Design the pulley that carries five V-belts, A or B, on an SK bushing, 2,000 a year; from its rear end the belts run at 12.7 mm and every 19.05 mm after, in IP-20 grooves with a 142.2 mm B datum. The dry bushing enters from the front: its cone is 71.44 mm under the flange, narrows 1 in 16 on diameter and draws in 0.7 mm, leaving the 98.4 x 14.3 mm flange 70.1 mm from the rear end and 3.2 to 6.4 mm off the hub. Three 5/16-18 x 2 inch screws, turned to 20 N m by a socket of 19 mm outside diameter, clamp it from either end or jack it off; its tapped holes, on an 84.14 mm circle, lie 45 degrees clockwise of its plain ones, seen from the front. Belts add 120 N m and 3,000 N; limits are 115 mm width and 6 kg.

The screws, through the cone, load this part harder than the belts do. At 20 N m each they press the dry bore with about 30 N/mm2, so the web is 31.75 mm thick and the material is class 30 grey iron. The wall between a plain hole and the bore thins to 1.8 mm behind the edge break.

The web's front face lies 65.1 mm from the rear end, for a 5 mm flange gap. The bore there is 71.44 - 5.7 / 16 = 71.08 mm. Three 9.5 mm plain and three tapped holes serve both mountings and jacking.

Recesses 107.95 mm across clear flange and sockets, leave 5.7 mm under the grooves and hold the mass to 4.9 kg.

Sand casting forms the recesses and bore with cores, where solid bar would mostly become chips. The grooves, 15.88 mm deep in a 151.1 mm rim, are cut last, true to the taper.

The part in FreeCAD (millimetres):

```python
"""Sheave."""

import math

import FreeCAD as App
import Part
from FreeCAD import Vector

IN = 25.4
OUTSIDE_D = 5.95 * IN
GROOVES = 5
GROOVE_PITCH = 3 / 4 * IN
GROOVE_EDGE = 1 / 2 * IN  # end face to the middle of the first groove
GROOVE_TOP = 0.612 * IN
GROOVE_DEPTH = 5 / 8 * IN
GROOVE_ANGLE = 34
GROOVE_R = 0.8  # lips and roots, so that no edge chafes a belt
FACE = (GROOVES - 1) * GROOVE_PITCH + 2 * GROOVE_EDGE
EDGE_BREAK = 0.5  # rim and bore
RECESS_D = 4.25 * IN
RECESS_R = 1.5  # between wall and web
FRONT_DEPTH = 36.5  # 1-7/16 inch
WEB = 1.25 * IN
WEB_FRONT = FACE - FRONT_DEPTH
WEB_REAR = WEB_FRONT - WEB  # depth of the rear recess
BUSHING_D = 71.44  # the bushing's cone under its flange, 2-13/16 inch
TAPER = 1 / 16  # on the diameter
FLANGE_GAP = 5  # web to the tightened bushing's flange, 3.2 to 6.4 allowed
DRAW_IN = 0.7  # the bushing's travel from first touch to tight
BORE_FRONT = BUSHING_D - (FLANGE_GAP + DRAW_IN) * TAPER
BORE_REAR = BORE_FRONT - WEB * TAPER
BOLT_CIRCLE = 84.14  # 3-5/16 inch
SCREWS = 3
PLAIN_D = 9.5
PLAIN_ANGLE = 90
TAPPED_ANGLE = PLAIN_ANGLE - 45
THREAD_D = 7.94  # 5/16-18 UNC
COUNTERSINK_D = 10  # rear mouths of all six holes
LEAD_IN_D = 8.3  # front mouths of the tapped holes, deburred to the thread's root

UP = Vector(0, 0, 1)
DOWN = Vector(0, 0, -1)


def inner_circles(shape, max_radius):
    """Circular edges up to a radius, without those at the rim's end faces."""
    return [
        e
        for e in shape.Edges
        if isinstance(e.Curve, Part.Circle)
        and e.Curve.Radius < max_radius
        and 2 * EDGE_BREAK < e.CenterOfMass.z < FACE - 2 * EDGE_BREAK
    ]


def screw_points(start_angle, z):
    """Points on the bolt circle at height z."""
    angles = [math.radians(start_angle + i * 360 / SCREWS) for i in range(SCREWS)]
    return [Vector(BOLT_CIRCLE / 2 * math.cos(a), BOLT_CIRCLE / 2 * math.sin(a), z) for a in angles]


# Rim
sheave = Part.makeCylinder(OUTSIDE_D / 2, FACE).cut(Part.makeCylinder(RECESS_D / 2, FACE))
sheave = sheave.makeChamfer(EDGE_BREAK, [e for e in sheave.Edges if isinstance(e.Curve, Part.Circle)])

# Belt grooves
top = GROOVE_TOP / 2
root = top - GROOVE_DEPTH * math.tan(math.radians(GROOVE_ANGLE / 2))
r_top = OUTSIDE_D / 2
r_root = r_top - GROOVE_DEPTH
grooves = []
for i in range(GROOVES):
    z = GROOVE_EDGE + i * GROOVE_PITCH
    profile = Part.makePolygon([
        Vector(r_top, 0, z - top),
        Vector(r_top, 0, z + top),
        Vector(r_root, 0, z + root),
        Vector(r_root, 0, z - root),
        Vector(r_top, 0, z - top),
    ])
    grooves.append(Part.Face(profile).revolve(Vector(0, 0, 0), UP, 360))
sheave = sheave.cut(grooves)
sheave = sheave.makeFillet(GROOVE_R, inner_circles(sheave, OUTSIDE_D / 2 + 1))

# Web
sheave = sheave.fuse(Part.makeCylinder(RECESS_D / 2, WEB, Vector(0, 0, WEB_REAR)))
sheave = sheave.makeFillet(RECESS_R, inner_circles(sheave, RECESS_D / 2 + 1))

# Taper bore
sheave = sheave.cut(Part.makeCone(BORE_REAR / 2, BORE_FRONT / 2, WEB, Vector(0, 0, WEB_REAR)))
sheave = sheave.makeChamfer(EDGE_BREAK, inner_circles(sheave, BUSHING_D / 2))

# Screw holes, from the rear face of the web
for hole_d, angle in ((PLAIN_D, PLAIN_ANGLE), (THREAD_D, TAPPED_ANGLE)):
    for point in screw_points(angle, WEB_REAR):
        sheave = sheave.cut(Part.makeCylinder(hole_d / 2, WEB, point, UP))
        sheave = sheave.cut(Part.makeCone(COUNTERSINK_D / 2, 0, COUNTERSINK_D / 2, point, UP))

# Lead-ins for the screws of reverse mounting
for point in screw_points(TAPPED_ANGLE, WEB_FRONT):
    sheave = sheave.cut(Part.makeCone(LEAD_IN_D / 2, 0, LEAD_IN_D / 2, point, DOWN))

result = sheave
Part.show(result)
```
